- Closes an unused place in an instrument's sloping control console. One of the two also comes off for access to the wiring.
- Datum: the lower left corner of its place, which is 222 mm wide and 142 mm high. Other panels, or the console's skin, begin at its borders.
- A steel frame lies behind, with a window of 200 × 120 mm in the middle of the place.
- The frame has M3 threads at (6, 6), (216, 6), (6, 136) and (216, 136). The screws have button heads 5.7 mm wide and 1.65 mm high.
- The console's outer skin stands 5.04 mm in front of the frame. Nothing, screw heads included, may stand proud of it.
- Someone may lean on the middle with 100 N.
- Indoors, wiped with a damp cloth.
- Yearly need: 200.

A flat plate does everything asked here, so there are no folds. I cut it to 221.4 × 140.8 mm, which leaves 0.3 mm to the place's border at the sides and 0.6 mm above and below. Coated neighbours then do not bind.

The thickness is 3.04 mm. With the 1.65 mm screw heads that comes to 4.69 mm, still behind the skin at 5.04. Over the 120 mm window, 100 N in the middle bends it by little more than 0.1 mm, so it feels solid.

Four 3.4 mm holes match the frame's threads and leave at least 3.7 mm of metal to the edge. Aluminium 5052 keeps the panel light to hold while its screws go in. Laser cutting needs no tool, and one program makes outline and holes together.

CAD program (build123d, mm):

```python
"""Wide blanking panel."""

from build123d import *

X = Vector(1, 0, 0)
Z = Vector(0, 0, 1)
CUT = Mode.SUBTRACT
HEAVY_SHEET = 3.04
CLEAR = {2: 2.4, 3: 3.4, 4: 4.5, 5: 5.5, 6: 6.6, 8: 9, 10: 11}
WIDE = 222
ROW = 142
PANEL_GAP = 0.3
PANEL_SCREW_EDGE = 6


def corners(dx, dy, z=0, about=(0, 0)):
    """The four points of a rectangular hole pattern."""
    return [Vector(about[0] + i * dx / 2, about[1] + j * dy / 2, z) for j in (-1, 1) for i in (-1, 1)]


def aim(at, way=Z):
    """A place whose z axis points along way; its x axis stays level."""
    way = Vector(way).normalized()
    return Location(Plane(origin=Vector(at), x_dir=X if abs(way.Z) > 0.999 else Z.cross(way), z_dir=way))


def spread(spots, way=Z, on=Location()):
    return [on * aim(spot, way) for spot in spots]


def holes(d, depth, spots, way=Z):
    with Locations(*spread(spots, way)):
        Cylinder(d / 2, depth, align=(Align.CENTER, Align.CENTER, Align.MIN), mode=CUT)


def outline(plane, points, length, radii=(), mode=Mode.ADD):
    """Extrudes a polygon whose corners are rounded by radii."""
    extrude(profile(plane, points, radii), length, dir=plane.z_dir, mode=mode)


def profile(plane, points, radii=()):
    with BuildSketch(plane) as sketch:
        Polygon(*points, align=None)
        for point, r in zip(points, radii):
            if r:
                fillet(sketch.vertices().sort_by_distance((*point, 0))[0], r)
    return sketch.sketch


def block(x0, x1, y0, y1, z0, z1, r=0, mode=Mode.ADD, plane=Plane.XY):
    outline(plane.offset(z0), [(x0, y0), (x1, y0), (x1, y1), (x0, y1)], z1 - z0, [r] * 4, mode)


def panel_screws(width, height):
    return corners(width - 2 * PANEL_SCREW_EDGE, height - 2 * PANEL_SCREW_EDGE, about=(width / 2, height / 2))


def panel_blank(width, height):
    block(PANEL_GAP, width - PANEL_GAP, PANEL_GAP + 0.3, height - PANEL_GAP - 0.3, -HEAVY_SHEET, 0, 0.5)
    holes(CLEAR[3], HEAVY_SHEET, panel_screws(width, height), -Z)


with BuildPart() as piece:
    panel_blank(WIDE, ROW)

result = piece.part
```
